The level plate between a robot's base and its upper frame; 300 a year, indoors.

Datum: centre; x to the robot's left, y rearward. "@" means turned by those degrees.

- Tapped neighbours:
  - pillars below, M8: (±100,-105), (±137,160)
  - posts above, M6: (±13,-130) @0/90/180/270
  - flap motors below, M3: (9,-198±9), (-24,-198±9), shaft (0,-198) @84/204/324
  - lamp bays, M3: (±38,-160) @60/180/300
- Screwed into the plate:
  - lift housing: 36 spigot, central; M4 on 50 circle at 45°
  - lift motor, M5: (±56,±14)
  - buffers, M5: (99,26), (-99,-26)
  - flap guides, M4: radius 226, 0/±48° from each shaft
  - ducts, M4: (±73,-170) @120/240
  - devices, M4: (±10,-211) @-117/117/129
  - switch, M8x1, with a lock nut: (99,-26)
- Openings: air at least 90x55 at (0,-169) @120/240; cable bushings 34 at (±45,-172).
- Surrounding shell: radius 240, sealed by 3 mm foam.
- Load: 34 kg; 250 N sideways, 633 up.

Nearly everything here bolts to one flat plate, so the part is a single laser-cut disc whose small holes and threads are made in a jig. Steel, 5 mm thick, holds the M4 and M5 threads directly: an M5 gets six turns, so these screws need no nuts.

The thickness is checked by the side load. 250 N at 633 mm is 158 N m; over posts 260 mm apart that is 610 N, and the 34 kg adds 83 N on each post. At the rear, the plate spans 274 mm between pillars: 693 × 274 / 4 = 47 N m. A strip 100 mm wide sees about 114 MPa, just under half of S235's yield.

The disc's radius is 238 mm. That leaves 2 mm to the shell, where 3 mm foam is squeezed and seals. Air enters by two 92 × 56 mm openings with round corners. A 36.2 mm centre hole places the lift housing by its spigot, while the screws only hold it. Powder coating protects the steel, with the threads and the centre hole masked, as the coat would take up the spigot's 0.2 mm of play.

CAD program (build123d, mm):

```python
"""Deck."""

import math
from build123d import *

BAYS = (60, 180, 300)
CLEANERS = (120, 240)
SWITCH_BEARING = -117
SOCKET_BEARING = 117
RELEASE_BEARING = 129
DEVICES = (SWITCH_BEARING, SOCKET_BEARING, RELEASE_BEARING)
DEVICE_BRACKET_FEET = [(-10, -211), (10, -211)]
PLATE = 5
PILLARS = [(-100, -105), (100, -105), (-137, 160), (137, 160)]
DECK_TOP = 304
FRAME_R = 238
DECK_Z = DECK_TOP - PLATE
POSTS = (0, 90, 180, 270)
POST_R = 130
POST_PORT = 13
DECK_WAYS = [(-45, -172), (45, -172)]
DECK_WAY_D = 34
LIFT_HOUSING_PCD = 50
LIFT_BRACKET_FEET = [(x, y) for x in (-56, 56) for y in (-14, 14)]
LOWER_BUFFERS = [(99, 26), (-99, -26)]
LOWER_SWITCH = (99, -26)
HOOD_FEET = [(-38, -160), (38, -160)]
FLAP_TRAVEL = 48
GUIDE_SCREWS, GUIDE_SCREW_R = (-48, 0, 48), 226
MODULE = 2
PINION_TEETH = 18
SECTOR_TEETH = 216
PINION_R = MODULE * (SECTOR_TEETH - PINION_TEETH) / 2
WORM_HOLES = [(x, y) for x in (-9, 24) for y in (-9, 9)]
DUCT_FEET = [(-73, -170), (73, -170)]
AIR_INLET = (92, 56)
AIR_INLET_R = 169
CLEAR = {3: 3.4, 4: 4.5, 5: 5.5, 6: 6.6, 8: 9}
BELOW = (Align.CENTER, Align.CENTER, Align.MAX)


def sin(a):
    return math.sin(math.radians(a))


def cos(a):
    return math.cos(math.radians(a))


def polar(r, bearing):
    return r * sin(bearing), -r * cos(bearing)


def around(bearing):
    return Rot(0, 0, bearing)


def turned(points, *bearings):
    """Plan points of the front, repeated at each bearing."""
    return [(x * cos(b) - y * sin(b), x * sin(b) + y * cos(b)) for b in bearings for x, y in points]


def circle_of(pcd, first=45, count=4):
    return [polar(pcd / 2, first + k * 360 / count) for k in range(count)]


def on_top(points, z):
    return [Pos(x, y, z) for x, y in points]


def drill(places, d, depth):
    with Locations(*places):
        Cylinder(d / 2, depth, align=BELOW, mode=Mode.SUBTRACT)


POST_SCREWS = turned([(-POST_PORT, -POST_R), (POST_PORT, -POST_R)], *POSTS)
GUIDE_HOLES = [polar(GUIDE_SCREW_R, a) for a in GUIDE_SCREWS]
GUIDE_BEARINGS = [b + FLAP_TRAVEL / 2 for b in BAYS]
WORM_PLACES = [around(b) * Pos(0, -PINION_R, DECK_Z) * Rot(0, 0, 180) for b in GUIDE_BEARINGS]
DEVICE_SCREWS = turned(DEVICE_BRACKET_FEET, *DEVICES)

worm_screws = [tuple((place * Pos(x, y)).position)[:2] for place in WORM_PLACES for x, y in WORM_HOLES]
with BuildPart() as plate:
    with BuildSketch():
        Circle(FRAME_R)
        with Locations(*[around(b) * Pos(0, -AIR_INLET_R) for b in CLEANERS]):
            RectangleRounded(*AIR_INLET, 6, mode=Mode.SUBTRACT)
    extrude(amount=PLATE)
    for points, d in (([(0, 0)], 36.2), (DECK_WAYS, DECK_WAY_D), (PILLARS, CLEAR[8]), (POST_SCREWS, CLEAR[6]), ([polar(PINION_R, b) for b in GUIDE_BEARINGS], 10),
                      (worm_screws + turned(HOOD_FEET, *BAYS), CLEAR[3]), ([LOWER_SWITCH], 8), (LIFT_BRACKET_FEET + LOWER_BUFFERS, 5),
                      (circle_of(LIFT_HOUSING_PCD) + turned(GUIDE_HOLES, *GUIDE_BEARINGS) + turned(DUCT_FEET, *CLEANERS) + DEVICE_SCREWS, 4)):
        drill(on_top(points, PLATE), d, PLATE)

result = plate.part
```
